One end of a battery housing needs a closure that also lets gas out if a cell fails. The housing is an aluminium tube of 88 x 108 mm outside, with a 1.5 mm wall and 5 mm corners. Its end has four M4 threads at 78 x 98 mm, and a gasket 1.15 mm thick when squeezed lies between. A relief vent with an M16 x 1.5 stem 8 mm long goes through the middle, held by a nut 22 mm across flats, and bursts at 0.3 bar. The pack inside weighs 2.15 kg, measures 64 x 84 mm and ends 40 mm inside the tube. The closure must stop it from sliding. It stands outdoors on a robot, and must not feed a fire. The need is 100 a year.

At 100 a year I print it in flame-retardant ABS, lying on its outer face, and paint it against water and sun. A mould would not earn its place.

It is a tray 24 mm deep with a 3 mm face and 3 mm walls that follow the tube's outline, so the rim lands on the gasket. Corner bosses carry the screws straight through to the threads. At 0.3 bar the gas pushes with 0.03 x 85 x 105 = 268 N, or 67 N a screw.

Two ribs, 44 mm wide and 4 mm thick, reach 39.7 mm into the tube and stop 0.3 mm short of the pack. They are 60 mm apart, which leaves 56 mm between them for the vent's nut and for gas to reach it. The vent's hole is 16.4 mm.

The model, in CadQuery:

```python
"""Battery cap."""

import cadquery as cq

CLEAR = {3: 3.4, 4: 4.5, 5: 5.5, 6: 6.6, 8: 9}  # ISO 273 medium
GLAND_HOLE = 16.2
GASKET_T = 1.5
GASKET_SQUEEZE = 0.35
CASE_W = 88
CASE_H = 108
CASE_L = 340
CASE_R = 5
CAP_L = 24
CAP_WALL = 3
PACK = (64, 84, 260)
PACK_PLAY = 0.3
RIB_W, RIB_T, RIB_PITCH = 44, 4, 60  # the ribs that stop the pack


def both(*values):
    return [s * v for v in values for s in (-1, 1)]


def corners(w, h):
    return [(x, y) for x in both(w / 2) for y in both(h / 2)]


UP = (True, True, False)


def rim(w, h, r, wall, boss, length):
    """A wall with a round screw boss in each corner."""

    def inside(e):
        c = e.Center()
        return abs(c.x) < w / 2 - wall - 0.01 and abs(c.y) < h / 2 - wall - 0.01

    room = (
        cq.Workplane("XY")
        .box(w - 2 * wall, h - 2 * wall, length, centered=UP)
        .cut(cq.Workplane("XY").rarray(w - boss, h - boss, 2, 2).rect(boss, boss).extrude(length))
    )
    room = room.edges("|Z").filter(inside).fillet(min(r, boss - wall - 1.5))
    room = room.edges("|Z").filter(lambda e: not inside(e)).fillet(1)
    return cq.Workplane("XY").box(w, h, length, centered=UP).edges("|Z").fillet(r).cut(room)


CASE_PORTS = corners(CASE_W - 2 * CASE_R, CASE_H - 2 * CASE_R)
CAP_Y_OUT = CASE_L / 2 + GASKET_T - GASKET_SQUEEZE + CAP_L


def case_cap(*holes):
    """Its two ribs keep the pack in the middle of the case."""
    wall = rim(CASE_W, CASE_H, CASE_R, CAP_WALL, 2 * CASE_R, CAP_L - CAP_WALL)
    ribs = (
        cq.Workplane("XY")
        .pushPoints([(0, y) for y in both(RIB_PITCH / 2)])
        .rect(RIB_W, RIB_T)
        .extrude(CAP_Y_OUT - PACK[2] / 2 - PACK_PLAY)
    )
    cap = (
        cq.Workplane("XY")
        .box(CASE_W, CASE_H, CAP_WALL, centered=UP)
        .edges("|Z")
        .fillet(CASE_R)
        .faces("<Z")
        .edges()
        .chamfer(1)
        .union(wall.translate((0, 0, CAP_WALL)))
        .union(ribs)
    )
    top = cq.Workplane("XY", origin=(0, 0, CAP_L))
    for x, d in holes:
        cap = cap.copyWorkplane(top).pushPoints([(x, 0)]).hole(d + 0.2)
    return cap.copyWorkplane(top).pushPoints(CASE_PORTS).hole(CLEAR[4])


def make_battery_cap():
    """The cap with the relief vent's hole. Its outer face lies on z = 0, and its ribs point along +z, into the tube."""
    return case_cap((0, GLAND_HOLE))


result = make_battery_cap()
```
